- Carries a drone's electronics, wired and tested on the bench, then slid into the hull through an opening 114 × 84 mm.
- Datum: underside of its top plate below the hub's centre, y forward, mm.
- Roof hooks, jaws 2 high: (±29, −45), (±29, 105), 6 wide, engaged by sliding 7 forward. Stop lugs, 8 × 4, at (±29, 183), with M3 screws at z = −9.5.
- Six speed controllers, 26 × 54 × 10, need moving air. A bar across their aft ends holds them in, on M2.5 screws at (±28, 19), z = −32. Fan: 40 square, M3 screws 32 apart.
- Board: 108 × 56, M2.5 screws at (±49, 39) and (±49, 85).
- Video unit below, 48 × 68, centred at y = 148, cooled by the same air.
- Gimbal, 0.25 kg: four rubber necks of 7 at (±24, 202) and (±24, 238).
- Two battery sockets, 20 × 12 × 18, facing aft.
- Two breather tubes, 4 across, pass down through the plate at (±6, −12).
- About 1 kg in all, 2.6 times that in a climb at full thrust. Dry, up to 85 °C.
- 100 a year.

Cooling sets the layout. The six controllers stand on edge in a duct under the plate at 13 mm pitch, which leaves 3 mm of air between them. Low ribs guide them, and a stop sets their depth. The duct ends in a 36 mm opening for the fan, which blows on along the video unit.

The plate is 2 mm thick and runs from y = −72 to 245. At full thickness it would fill the hooks' 2 mm jaws with no play, and a printed plate can jam in them. So its top is cut 0.3 mm lower in a patch aft of each hook and lug, 11 mm long and 1 mm wider than the hook or lug. The gimbal hangs at its far end, so side beams, 14 mm deep and tapering towards that end, stiffen it. Further aft the beams are as deep as the duct. Walls are 1.6 mm.

The entry opening limits the width. The ears under the board are the widest place, at 113 mm. Sleeves outside the beams hold the battery sockets, and a lip in each takes the pull of unplugging.

Duct, ribs, sleeves and bosses in one piece would need a costly mould, so I print it in PA12, duct upward. The powder is blown out through the fan's opening.

CAD program (CadQuery, mm):

```python
"""Tray. Carries all the electrics, so that they are wired and tested on the bench. Its fan draws the hull's air through a duct between
the six controllers, and blows it along the video unit's fins. The origin is under its plate, below the hub.
TRAY_Z, LOCK_Z, FAN_Z, INLET_Z, MAIN_Z and BOARD_Z are heights above the ground, which lies 133 below the origin."""

import cadquery as cq


def pair(x, y):
    return [(x, y), (-x, y)]


def four(x, y):
    return [(x, y), (-x, y), (-x, -y), (x, -y)]


def rounded(width, length, radius, y, z, height):
    return cq.Workplane(origin=(0, y, z)).rect(width, length).extrude(height).edges("|Z").fillet(radius)


INSERT = {2.5: (3.5, 4), 3: (4, 4), 4: (5, 6)}  # heat-set inserts: outside, length
INSERT_HOLE = {d: (outside / 2, length + 1.5) for d, (outside, length) in INSERT.items()}  # radius, depth
BOSS = {d: (outside / 2 + 0.75 * d, length + 4) for d, (outside, length) in INSERT.items()}  # radius and height round a blind insert
FIT = 0.3  # play of a printed piece that is pushed on or bonded
TRAY_Z, TRAY_T, TRAY_FROM, TRAY_TO, TRAY_WALL = 133, 2, -72, 245, 1.6
TRAY_TOP = TRAY_Z + TRAY_T
BEAM_X, BEAM_H, FLARE_Y = 38, 14, 8  # inner faces of the side beams, their depth ahead of the fan, and where they spread to the duct
TRAY_SLOT_Y, TRAY_SLOT = 191, (36, 12)
HOOK_X = 29
HOOK_Y = (-45, 105)
HOOK = 6
TRAY_SLIDE = 7
LUG_Y, LUG, LOCK_Z = 183, (8, 4), 123.5  # two screws, driven from the front, draw it against these lugs
ESC, ESC_Y, ESC_PITCH, ESC_RIB = (26, 54, 10), 20, 13, 1.2
ESC_X = [(n - 2.5) * ESC_PITCH for n in range(6)]
DUCT_X, DUCT_H = 3.5 * ESC_PITCH - ESC[2] / 2, ESC[0] + FIT
BRACKET_SCREWS = pair(28, 101)
TAPE_GAP = 1
FAN, FAN_T, FAN_PITCH, FAN_Y, FAN_Z, FLANGE_T = 40, 10, 32, 97, 112.5, 2
FAN_SCREWS = four(FAN_PITCH / 2, FAN_PITCH / 2)
XT60 = (15.5, 8)
XT60_PITCH = 7.2
INLET, INLET_Z = (20, 12, 18), 112  # a pack's socket, outside each beam
INLET_X, INLET_Y = BEAM_X + TRAY_WALL + (INLET[1] + FIT) / 2, TRAY_FROM + TRAY_WALL
MAIN_D, MAIN_X, MAIN_Z = 5, 48.5, (INLET_Z + XT60_PITCH / 2, INLET_Z - XT60_PITCH / 2)  # 10 AWG, plus above minus
BOARD_Y = 62
BOARD_Z = TRAY_TOP + 4
BOARD_SCREWS = four(49, 23)
ESC_PAD_Y = 19
THROTTLE_X, THROTTLE_Y, THROTTLE_PITCH = 36.5, 92.5, 2.3
VIDEO = (48, 68, 21)
COAX_Y = 122
PORT_Z = 12
GIMBAL_Y = 220
ISOLATORS = four(24, 18)
ISOLATOR_NECK = 7

wall, beam, duct, depth = TRAY_WALL, BEAM_X + TRAY_WALL, DUCT_X + TRAY_WALL, DUCT_H + TRAY_WALL
mouth, stop, chin, back = ESC_Y - TAPE_GAP, ESC_Y + ESC[1], FAN_Z - FAN / 2 - TRAY_Z, FAN_Y - FLANGE_T
side_line = [(beam, TRAY_FROM), (beam, FLARE_Y), (duct, mouth)]
half = [*side_line, (duct, FAN_Y), (beam, FAN_Y), (beam, TRAY_TO - 10), (beam - 10, TRAY_TO)]
leads = (2 * ESC_X[-1] + ESC_PITCH, 7)

# plate
tray = (
    cq.Workplane()
    .polyline(half + [(-x, y) for x, y in reversed(half)])
    .close()
    .extrude(TRAY_T)
    .pushPoints([(x, GIMBAL_Y + y) for x, y in ISOLATORS] + [(0, FAN_Y + FAN_T / 2)])
    .circle(ISOLATOR_NECK / 2)
    .cutBlind(TRAY_T)
    .pushPoints(pair(THROTTLE_X, THROTTLE_Y))
    .slot2D(2 * THROTTLE_PITCH + 3, 3)
    .cutBlind(TRAY_T)
)
# window for the breather tubes; its aft edge lies in two of the hooks
tray = tray.cut(rounded(2 * BEAM_X - 3, mouth - 3 - HOOK_Y[0], 3, (HOOK_Y[0] + mouth - 3) / 2, 0, TRAY_T))
tray = tray.cut(rounded(*TRAY_SLOT, 4, TRAY_SLOT_Y, 0, TRAY_T))
for y, (width, length) in ((HOOK_Y[1], (HOOK, HOOK)), (LUG_Y, LUG)):
    opening = length + TRAY_SLIDE + FIT
    tray = tray.cut(
        cq.Workplane().pushPoints(pair(HOOK_X, y + opening / 2)).rect(width + 2 * FIT, opening).extrude(TRAY_T)
    )

# relief aft of the hooks and lugs, so that the plate slides in their jaws
for y, width in ((HOOK_Y[0], HOOK), (HOOK_Y[1], HOOK), (LUG_Y, LUG[0])):
    tray = tray.cut(
        cq.Workplane(origin=(0, 0, TRAY_T))
        .pushPoints(pair(HOOK_X, y - (TRAY_SLIDE + 4) / 2))
        .rect(width + 1, TRAY_SLIDE + 4)
        .extrude(-FIT)
    )

# aft beams
aft_beams = (
    cq.Workplane()
    .polyline(side_line + [(x - wall, y) for x, y in reversed(side_line)])
    .close()
    .extrude(-depth)
    .mirror("YZ", union=True)
)
# fore beams, which carry the gimbal's overhang
fore_beams = (
    cq.Workplane("YZ", origin=(BEAM_X, 0, 0))
    .polyline([(FAN_Y, 0), (FAN_Y, -depth), (COAX_Y + 12, -BEAM_H), (GIMBAL_Y - 20, -BEAM_H), (TRAY_TO - 10, 0)])
    .close()
    .extrude(wall)
    .pushPoints([(COAX_Y, -PORT_Z)])
    .circle(3)
    .cutBlind(wall)
    .mirror("YZ", union=True)
)
tray = tray.union(aft_beams).union(fore_beams)

# duct
shell = (
    cq.Workplane("YZ")
    .polyline([(mouth, 0), (mouth, -depth), (stop + 1.3, -depth), (back - 4.7, chin - wall), (FAN_Y, chin - wall), (FAN_Y, 0)])
    .close()
    .extrude(duct, both=True)
)
air = (
    cq.Workplane("YZ")
    .polyline([(mouth, 0), (mouth, -DUCT_H), (stop + 2, -DUCT_H), (back - 4, chin), (back, chin), (back, 0)])
    .close()
    .extrude(DUCT_X, both=True)
)
tray = tray.union(shell.cut(air))

# guides with round noses, and stops
guide = ESC[1] + 2
for z in (-ESC_RIB, -DUCT_H):
    tray = tray.union(
        cq.Workplane(origin=(0, 0, z))
        .pushPoints([((n - len(ESC_X) / 2) * ESC_PITCH, ESC_Y + guide / 2) for n in range(len(ESC_X) + 1)])
        .slot2D(guide, ESC_PITCH - ESC[2] - FIT, 90)
        .extrude(ESC_RIB)
        .pushPoints([(0, stop + 1)])
        .rect(2 * DUCT_X, 2)
        .extrude(ESC_RIB)
    )

bracket_points = [(x, z - TRAY_Z) for x, z in BRACKET_SCREWS]
tray = tray.union(
    cq.Workplane("XZ", origin=(0, mouth, 0))
    .pushPoints(bracket_points)
    .rect(2 * BOSS[2.5][0], 2 * (TRAY_Z - DUCT_H - BRACKET_SCREWS[0][1]) - wall)
    .extrude(-BOSS[2.5][1])
    .pushPoints(bracket_points)
    .circle(INSERT_HOLE[2.5][0])
    .cutBlind(-INSERT_HOLE[2.5][1])
)

fan = cq.Workplane("XZ", origin=(0, FAN_Y, FAN_Z - TRAY_Z))
tray = (
    tray.union(fan.pushPoints(FAN_SCREWS).circle(BOSS[3][0]).extrude(BOSS[3][1] - 1, combine=False))
    .cut(fan.pushPoints(FAN_SCREWS).circle(INSERT_HOLE[3][0]).extrude(INSERT_HOLE[3][1], combine=False))
    .cut(fan.circle(FAN / 2 - 2).extrude(FLANGE_T, combine=False))
)

# the controllers' leads rise to the board in a curb, which keeps the duct shut
tray = tray.union(rounded(leads[0] + 2.4, leads[1] + 2.4, 2, BOARD_Y + ESC_PAD_Y, TRAY_T, BOARD_Z - TRAY_TOP))
tray = tray.cut(rounded(*leads, 1, BOARD_Y + ESC_PAD_Y, 0, BOARD_Z - TRAY_Z))

(ear, span), seat = BOARD_SCREWS[0], BOARD_Z - TRAY_Z
for y, low in ((BOARD_Y - span, -depth), (BOARD_Y + span, -8)):  # ears for the board; the aft pair grips the main leads
    tray = tray.union(
        cq.Workplane(origin=(0, 0, low))
        .pushPoints(pair(ear - 0.5, y))
        .rect(2 * (ear - 0.5 - DUCT_X), 2.5)
        .extrude(-low)
    )
for z in MAIN_Z:
    tray = tray.union(
        cq.Workplane("XZ", origin=(0, BOARD_Y - span, z - TRAY_Z))
        .pushPoints(pair(MAIN_X, 0))
        .circle(MAIN_D / 2 + 1.8)
        .extrude(2.5 / 2, both=True)
    )
tray = tray.cut(
    cq.Workplane("XZ", origin=(0, BOARD_Y - span, 0))
    .pushPoints([point for z in MAIN_Z for point in pair(MAIN_X, z - TRAY_Z)])
    .circle(MAIN_D / 2)
    .extrude(2.5, both=True)
)
board_points = [(x, BOARD_Y + y) for x, y in BOARD_SCREWS]
tray = tray.union(
    cq.Workplane(origin=(0, 0, seat)).pushPoints(board_points).circle(BOSS[2.5][0] + 0.5).extrude(-BOSS[2.5][1])
).cut(
    cq.Workplane(origin=(0, 0, seat)).pushPoints(board_points).circle(INSERT_HOLE[2.5][0]).extrude(-INSERT_HOLE[2.5][1])
)

# sleeves for the packs' sockets; a lip takes the plug's pull
sleeves = (
    cq.Workplane("XZ", origin=(0, TRAY_FROM, INLET_Z - TRAY_Z))
    .pushPoints(pair(INLET_X, 0))
    .rect(INLET[1] + FIT + 2 * wall, INLET[0] + FIT + 2 * wall)
    .extrude(-(INLET[2] - 4))
    .pushPoints(pair(INLET_X, 0))
    .rect(XT60[1] + 2, XT60[0] + 2)
    .cutBlind(-wall)
)
sockets = (
    cq.Workplane("XZ", origin=(0, INLET_Y, INLET_Z - TRAY_Z))
    .pushPoints(pair(INLET_X, 0))
    .rect(INLET[1] + FIT, INLET[0] + FIT)
    .extrude(-INLET[2])
)
tray = tray.union(sleeves).cut(sockets)

# bosses for the lock screws
tray = tray.union(
    cq.Workplane("XZ", origin=(0, LUG_Y, 0))
    .pushPoints(pair((VIDEO[0] / 2 + 0.5 + beam) / 2, -BEAM_H / 2))
    .rect(beam - VIDEO[0] / 2 - 0.5, BEAM_H)
    .extrude(BOSS[3][1])
    .pushPoints(pair(HOOK_X, LOCK_Z - TRAY_Z))
    .circle(INSERT_HOLE[3][0])
    .cutBlind(INSERT_HOLE[3][1])
)

result = tray
```
